A hopping drone of 184 g, payload included, will hit walls at up to 1 m/s. Each of its four propellers needs a guard on its outward side, covering at least 120°. That makes 200 guards a year.

Take the motor's axis and the underside of the frame as datum, with +x outward. The frame ends in a round pad, 13 mm across and 2.28 mm thick, on an arm that comes from −x. The motor stands on the pad. Its four M2 threads lie on a 9 mm circle at 45° to x, and M2x7 screws come from below; they need about 2 mm of thread in the motor.

The propeller is 89 mm across. Its blades sweep heights of 11 to 17 mm, with the tips at about 15 mm. Stay within 53 mm of the axis. No blade may touch the guard in a bump, and the guard must weigh only a few grams.

The guard must give in a bump without reaching the blades, so I print it in PA12 powder, hub down, which needs no tooling or supports.

A hub 2.5 mm thick is clamped under the frame's pad by the motor's own screws, through 2.4 mm holes. The struts' roots step up 0.8 mm beside the pad, with 0.2 mm of play, and so centre the guard.

The rim is an arc of 138° with an outer radius of 52 mm, 1.5 mm thick and 3.2 mm high. Three struts carry it. The side ones stand at ±67°, so the rim's ends hardly overhang. The middle one takes a head-on bump and is 8 mm wide right out to the rim; the side ones taper to 2.4 mm.

The struts run low under the disc and turn up outside it. That leaves nearly 6 mm below the blades and about 5 mm beyond their tips for bending.

A head-on bump at 1 m/s sets the size of the middle strut. The drone brings ½ × 0.184 × 1² = 0.092 J. Tapered to 2.4 mm and no deeper than the side ones, this strut would give at about 3 N/mm, so the rim would come in nearly 8 mm and meet the blades. It is therefore 8 mm wide throughout and 5 mm deep under the disc, with the added depth below. With PA12 at 1,700 N/mm², each newton at the rim moves it by 0.031 mm through the hub and root, 0.034 mm through the strut under the disc and 0.010 mm through the upturned end. That is 0.075 mm together, or about 13 N/mm. The rim then comes in √(2 × 92 / 13) = 3.8 mm, and the strut lifts about 4.3 mm under the blade tips. About 1 mm is left beyond the tips and 1.5 mm below them.

This bump peaks at 13 × 3.8 = 49 N, 18 mm above the middle of the hub. At the pad's edge it would bend the 2.5 mm hub alone to about 70 N/mm², and PA12 bears just under 50 in tension. So the middle strut's root reaches 2 mm below the hub, and a heel carries that depth inward to 5.4 mm from the axis, clear of the screw heads. The hub then bears about 42 N/mm². Without the deeper root the strut would also lift over 6 mm, into the blades.

The guard weighs about 4 g, of which the stronger strut and heel are 1.2 g. Four of them add 5 g to the drone, which moves the bending by under 2%. The rim is softer between the struts, so a first print must be bumped there too.

The part in CadQuery (millimetres):

```python
"""Guard. Origin on top of the hub; +x points away from the airframe."""

import math
import cadquery as cq

MOTOR_PAD_R = 6.5
SHAFT_HOLE = 4
GUARD_R, RIM_T, RIM_Z, RIM_H, RIM_ARC = 52, 1.5, 15.3, 3.2, 138
GUARD_HUB_R, GUARD_HUB_T, HUB_SHIFT = 7.8, 2.5, 1.6  # the hub reaches out under the struts' roots
GUARD_HOLE = 2.4  # ISO 273 medium, for the motor screws in a printed hub
STRUT_SPREAD, STRUT_TIP_W, SIDE_STRUT_W = 67, 2.4, 4.6
MIDDLE_STRUT_W = 8  # right out to the rim, for head-on bumps
STRUT_UNDER = [(12.5, -GUARD_HUB_T), (19, 1.3), (49.5, 7.2), (51.5, 9.5)]  # radius, height
STRUT_OVER = [(49.3, 9.4), (16.6, 4.6), (10.4, 0.8)]
MIDDLE_UNDER = [(12.5, -4.5), (19, -0.1), (49.5, 4.4), (51.7, 6.7)]  # makes the middle strut 5 deep under the disc
HEEL_X, HEEL_L, HEEL_H = 5.4, 2.5, 3  # starts clear of the screw heads and runs into hub and strut
MOTOR_PCD = 9


def fillet_corners(sketch, points, radius):
    """Rounds the sketch's corners at these points."""
    return (
        sketch.reset()
        .vertices()
        .filter(lambda v: any(math.dist(v.toTuple()[:2], p) < 0.01 for p in points))
        .fillet(radius)
        .reset()
    )


def guard_strut(root_w, tip_w=STRUT_TIP_W, under=STRUT_UNDER):
    """Runs out from its root, whose step centres the guard on the motor pad."""
    root, top = MOTOR_PAD_R + 0.2, RIM_Z + RIM_H / 2
    inner, outer = STRUT_OVER[0][0], under[-1][0]
    points = [(root, under[0][1]), *under, (outer, top), (inner, top), *STRUT_OVER, (root, STRUT_OVER[-1][1])]
    side = cq.Sketch().polygon(points + points[:1])
    side = fillet_corners(side, under[:2] + STRUT_OVER[1:], 5)
    side = fillet_corners(side, under[2:] + STRUT_OVER[:1], 1.5)
    plan = (
        cq.Workplane("XY")
        .polyline([(root - 1, -root_w / 2), (GUARD_R, -tip_w / 2), (GUARD_R, tip_w / 2), (root - 1, root_w / 2)])
        .close()
        .extrude(2 * top, both=True)
    )
    return (
        cq.Workplane("XZ")
        .placeSketch(side)
        .extrude(root_w, both=True)
        .intersect(plan)
        .faces("<Y or >Y")
        .edges()
        .chamfer(0.4)
    )


middle_strut, side_strut = guard_strut(MIDDLE_STRUT_W, MIDDLE_STRUT_W, MIDDLE_UNDER), guard_strut(SIDE_STRUT_W)

rim_section = (
    cq.Sketch()
    .push([(GUARD_R - RIM_T / 2, RIM_Z + RIM_H / 2)])
    .rect(RIM_T, RIM_H)
    .reset()
    .vertices()
    .fillet(0.4)
    .reset()
)
rim = (
    cq.Workplane("XZ")
    .placeSketch(rim_section)
    .revolve(RIM_ARC, (0, 0, 0), (0, 1, 0))
    .rotate((0, 0, 0), (0, 0, 1), -RIM_ARC / 2)
)

# heel: deepens the hub at the pad's edge
heel = cq.Workplane("XY", origin=(HEEL_X, 0, MIDDLE_UNDER[0][1])).box(
    HEEL_L, MIDDLE_STRUT_W - 1, HEEL_H, centered=(False, True, False)
)

guard = (
    cq.Workplane("XY")
    .moveTo(HUB_SHIFT, 0)
    .circle(GUARD_HUB_R)
    .extrude(-GUARD_HUB_T)
    .union(heel)
    .union(middle_strut)
    .union(rim)
)
for angle in (-STRUT_SPREAD, STRUT_SPREAD):
    guard = guard.union(side_strut.rotate((0, 0, 0), (0, 0, 1), angle))

result = (
    guard.pushPoints([(0, 0)])
    .hole(SHAFT_HOLE)
    .polarArray(MOTOR_PCD / 2, 45, 360, 4)
    .hole(GUARD_HOLE)
)
```
